- Covers the side of the hip cushion on a standing frame, all the way round.
- Board under the cushion: 224 mm wide, 175 mm high, corners of 30 mm radius. Datum: its front face and lower edge.
- Foam glued to that face: 222 × 173 mm with 29 mm corners, 37 mm thick. Its front edge is rounded at 20 mm, so its sides are straight for the first 17 mm.
- A separate panel in another colour covers the front and is sewn to this part. Where the seam lies is open.
- A 25 mm strap crosses the cushion 132 mm above the lower edge and is sewn to this part at each side.
- The finished side should be flush with the board.
- 300 a year, made on an upholstery bench.

The foam's side is straight for 17 mm and then curves over. Cloth lies smooth on the straight part but would need darts on the curve, so this piece stops at 16 mm. The seam then sits 1 mm below the start of the rounding, off the surface the user lies on.

That makes it a plain band, 16 mm high and about 743 mm round at mid-thickness. The foam is 1 mm smaller than the board on every side, and cloth 1 mm thick brings the two flush.

The cloth is cut as a straight strip of 763 × 26 mm, which is the band with 10 mm more at each end and along its front edge for the seams. Its ends are sewn together and the front panel is sewn on; then the cover is drawn over the foam and glued to it. This needs no press tool. The band starts at the board's face and does not wrap behind it, so it stays clear of whatever the board is screwed to. The crossing strap is stitched on at both sides before the cover is glued.

CAD program (FreeCAD, mm):

```python
"""Pelvic band, as finished, without seam allowances.

x runs across the board from its middle, y up the board and z forward from its front face. The board's lower edge is at y = 85.
"""

import math
import FreeCAD as App
import Part
from FreeCAD import Vector

CLOTH = 1
HIP_OUTLINE = [(-112, 85, 30), (112, 85, 30), (112, 260, 30), (-112, 260, 30)]
HIP_CUSHION = 17


def outline(points):
    """A face through corners (x, y, radius)."""
    p = [Vector(x, y, 0) for x, y, r in points]
    marks = []
    for k, (x, y, r) in enumerate(points):
        a = (p[k] - p[k - 1]).normalize()
        b = (p[(k + 1) % len(p)] - p[k]).normalize()
        half = a.getAngle(b) / 2
        run = r * math.tan(half)
        middle = p[k] + (b - a).normalize() * (r * (1 / math.cos(half) - 1))
        marks.append((p[k] - a * run, middle, p[k] + b * run))
    edges = []
    for (start, middle, end), following in zip(marks, marks[1:] + marks[:1]):
        edges.append(Part.Arc(start, middle, end).toShape())
        edges.append(Part.makeLine(end, following[0]))
    return Part.Face(Part.Wire(edges))


def side_band(points, band):
    """The boxing strip of a cover."""
    face = outline(points)
    cloth = face.cut(face.makeOffset2D(-CLOTH))
    return cloth.extrude(Vector(0, 0, band - 1))


result = side_band(HIP_OUTLINE, HIP_CUSHION)
Part.show(result)
```
